- First gear on the motor of a toy kart; it gives a 3:1 reduction.
- Datum: the motor's front face, distances along the shaft in mm.
- Motor: nose 6.0 across, up to 1.6. Shaft 2.0 across, up to 9.5, with a flat 0.5 deep from 2.3 onward.
- Driven gear: 30 teeth, module 0.5, 20°, profile shift -0.3, centres 10.1 apart, face from 2.1 to 4.6.
- The drive's last gear, 14.9 across, turns on an axis 8.7 from the shaft's; its near face is at 9.5.
- The motor is fitted with this gear already on it, nose first, through a 6.1 hole.
- 10,000 rpm; 1.2 mN·m at most, in both directions, with grease.
- 200,000 a year.

A third of 30 teeth leaves 10. So few teeth have thin roots, so I shift the profile by +0.3, to match the -0.3 of the driven gear. The full tip would be 6.3 mm across and wouldn't pass the hole. I trim it to 6.0, the size of the motor's nose, and give up 0.15 mm of tooth height.

1.2 mN·m at a 2.5 mm radius is only 0.5 N on a tooth. Moulded acetal carries that and runs quietly.

The 1.98 mm bore presses on the shaft, and a flat inside it takes the torque, so the press needn't. A lead-in at the motor's end starts it straight. About 1 mm of material is left between bore and tooth root.

The teeth need only 2.5 mm, but the pinion is 7 mm long. That gives the press its length, and the end stands 0.7 mm from the last gear, which overlaps it. If the press ever loosens, the pinion can't leave the shaft.

The part in build123d (millimetres):

```python
"""Pinion."""

import math
from functools import cache
from itertools import combinations
from build123d import *

DRAFT = 1.0
AXLE_D = 2.0
PINION_BORE = 1.98
KNURL_BORE = 1.97
MODULE = 0.5
PINION_TEETH = 10
SHIFT = 0.3
BACKLASH = 0.06
MESH_GAP = 0.1
MOTOR_NOSE = (6, 1.6)
MOTOR_FLAT = 0.5
PINION_L = 7


def slope(degrees):
    return math.tan(math.radians(degrees))


def post(x, y, d, z0, z1, draft=DRAFT):
    """A round boss, peg or hole, d across at z0, that narrows toward z1."""
    base, high = Plane((x, y, z0), x_dir=(1, 0, 0), z_dir=(0, 0, z1 - z0)), abs(z1 - z0)
    return Solid.make_cone(d / 2, d / 2 - high * slope(draft), high, base) if draft else Solid.make_cylinder(d / 2, high, base)


def convex(faces):
    """The solid that lies behind all of these faces, each an outward normal and a point."""
    planes = [(Vector(n).normalized(), Vector(n).normalized().dot(Vector(p))) for n, p in faces]
    corners = []
    for (a, i), (b, j), (c, k) in combinations(planes, 3):
        if abs(det := a.dot(b.cross(c))) > 1e-7:
            p = (b.cross(c) * i + c.cross(a) * j + a.cross(b) * k) / det
            if all(n.dot(p) < d + 1e-7 for n, d in planes) and all((p - q).length > 1e-5 for q in corners):
                corners.append(p)
    sides = []
    for n, d in planes:
        if len(ring := [p for p in corners if abs(n.dot(p) - d) < 1e-6]) > 2:
            middle = sum(ring, Vector()) / len(ring)
            u = (ring[0] - middle).normalized()
            sides.append(Face(Wire.make_polygon(sorted(ring, key=lambda p: math.atan2((p - middle).dot(n.cross(u)), (p - middle).dot(u))))))
    return Solid(Shell(sides))


def inset(faces, wall):
    return [(n, Vector(p) - Vector(n).normalized() * wall) for n, p in faces]


def prism(outline, z0, z1, draft=DRAFT, less=0):
    """A convex outline (anticlockwise) at z0, less an offset, that narrows toward z1."""
    way = 1 if z1 > z0 else -1
    sides = [((b[1] - a[1], a[0] - b[0], way * slope(draft) * math.dist(a, b)), (*a, z0)) for a, b in zip(outline, outline[1:] + outline[:1])]
    return convex([*inset(sides, less), ((0, 0, -way), (0, 0, z0)), ((0, 0, way), (0, 0, z1))])


def pad(x0, x1, y0, y1, z0, z1, draft=DRAFT):
    """A rib, pad or pocket, of these sizes at z0, that narrows toward z1."""
    (x0, x1), (y0, y1) = sorted((x0, x1)), sorted((y0, y1))
    return prism([(x0, y0), (x1, y0), (x1, y1), (x0, y1)], z0, z1, draft)


def united(shapes):
    first, *rest = shapes
    return first.fuse(*rest).clean() if rest else first


def involute(teeth, shift):
    """The face of a spur gear, pressure angle 20 degrees, with a tooth on +x. The wheels' teeth are longer by the gap of the mesh."""
    angle, pitch = math.radians(20), MODULE * teeth / 2
    base, tip, root = pitch * math.cos(angle), pitch + MODULE * (1 + shift) + MESH_GAP * (shift < 0), pitch - MODULE * (1.25 - shift)
    unwind = lambda r: math.tan(math.acos(min(base / r, 1))) - math.acos(min(base / r, 1))
    half = lambda r: (MODULE * (math.pi / 2 + 2 * shift * math.tan(angle)) - BACKLASH) / (2 * pitch) + unwind(pitch) - unwind(r)
    polar = lambda r, a: Vector(r * math.cos(a), r * math.sin(a))
    start, edges = max(base, root), []
    radii = [start, (start + tip) / 2 - 0.05, tip]
    for k in range(teeth):
        mid, step = 2 * math.pi * k / teeth, 2 * math.pi / teeth
        for s in (-1, 1):
            edges.append(Edge.make_three_point_arc(*[polar(r, mid + s * half(r)) for r in radii]))
            edges += [Edge.make_line(polar(root, mid + s * half(root)), polar(start, mid + s * half(start)))] if start > root else []
        edges += [Edge.make_line(polar(tip, mid - half(tip)), polar(tip, mid + half(tip))), Edge.make_line(polar(root, mid + half(root)), polar(root, mid + step - half(root)))]
    return Face(Wire(edges))


def press_bore(z0, z1, d=KNURL_BORE):
    """A bore that is pressed on a 2 mm shaft, with a lead-in at z0."""
    way = 1 if z1 > z0 else -1
    return united([post(0, 0, d, z0, z1, 0), post(0, 0, d + 0.5, z0, z0 + 0.45 * way, 30)])


def shaft_flat(z0, z1):
    """What the flat takes off the motor's shaft."""
    return pad(AXLE_D / 2 - MOTOR_FLAT, AXLE_D, -AXLE_D, AXLE_D, z0, z1, 0)


def pinion_bore():
    return press_bore(0, PINION_L, PINION_BORE).cut(shaft_flat(0.5, PINION_L))


@cache
def make_pinion():
    """The flat drives it; the output gear stands in its way off the shaft. It is no wider than the motor's nose, and passes the case's hole on its motor.
    z = 0 is its end at the motor, 1.8 from the motor's front face; z points away from the motor."""
    with BuildPart() as pinion:
        extrude(involute(PINION_TEETH, SHIFT), PINION_L, dir=(0, 0, 1))
        add(post(0, 0, MOTOR_NOSE[0], 0, PINION_L, 0), mode=Mode.INTERSECT)
        add(pinion_bore(), mode=Mode.SUBTRACT)
    return pinion.part


result = make_pinion()
```
